This upright carries one end of a charcoal grill's bowl and of the hoist shaft above it. Measured from its lower end, which is welded on a foot beam 30 mm wide, the shaft's axis is at 1,069 mm and runs in a pressed bush of 18.05 mm outside diameter. A lock pin with a 6 mm shank passes through 15 mm below that axis, parallel to it. A 25 mm square stretcher meets the inner face at 18 mm, the bowl's rim touches it at about 450 mm, and a spacer 20 mm wide at 724 to 752 mm. A welded cap 2 mm thick closes the upper end against rain, with its top at 1,085 mm. Guides on the grate slide along the front and back faces between 685 and 1,035 mm. The shaft presses down with up to 105 N, and the pin pushes sideways with up to 333 N. It stands outdoors; we need 2,000 a year.

The guides want two flat parallel faces and the bush wants support at two points, so I take square tube, S235, 25 x 25 x 2 mm. A 20 mm tube would have only 1 mm left on each side of the 18 mm bush seat; 25 mm leaves 3.5 mm and still stands inside the 30 mm beam.

The tube is sawn square to 1,083 mm, which puts its end 14 mm above the shaft's axis and 5 mm above the edge of the seat. Both holes go through both walls. The bush is then held in two walls, 23 mm apart from middle to middle, and the pin can be welded at the far face while its load enters at the near one. The pin's hole is 6.2 mm, which leaves 2.9 mm of wall between it and the seat. The seat is reamed after the frame is welded, in line with the one opposite. Heat-resistant paint goes on last.

CAD program (CadQuery, mm):

```python
"""Crank post."""

import cadquery as cq

WALL = 2  # of the tube, and thickness of the cap on its upper end
TUBE_R = 3  # outside corner of all tubes
HEIGHT = 1220
POST = 25  # square tube, also the stretcher
FOOT_Z = 135  # top of the foot beams
SHAFT_Z = 1204
BUSH_D = 18
LOCK_R = 15
PIN_HOLE = 6.2
POST_L = HEIGHT - WALL - FOOT_Z


def tube(width, height, length):
    outer = cq.Workplane("XY").rect(width, height).extrude(length).edges("|Z").fillet(TUBE_R)
    inner = (
        cq.Workplane("XY")
        .rect(width - 2 * WALL, height - 2 * WALL)
        .extrude(length)
        .edges("|Z")
        .fillet(TUBE_R - WALL)
    )
    return outer.cut(inner)


lock = True

post = tube(POST, POST, POST_L)
shaft_plane = cq.Workplane("YZ", origin=(0, 0, SHAFT_Z - FOOT_Z))
post = post.cut(shaft_plane.circle(BUSH_D / 2).extrude(POST, both=True))
if lock:
    post = post.cut(
        shaft_plane.center(0, -LOCK_R).circle(PIN_HOLE / 2).extrude(POST, both=True)
    )

result = post
```
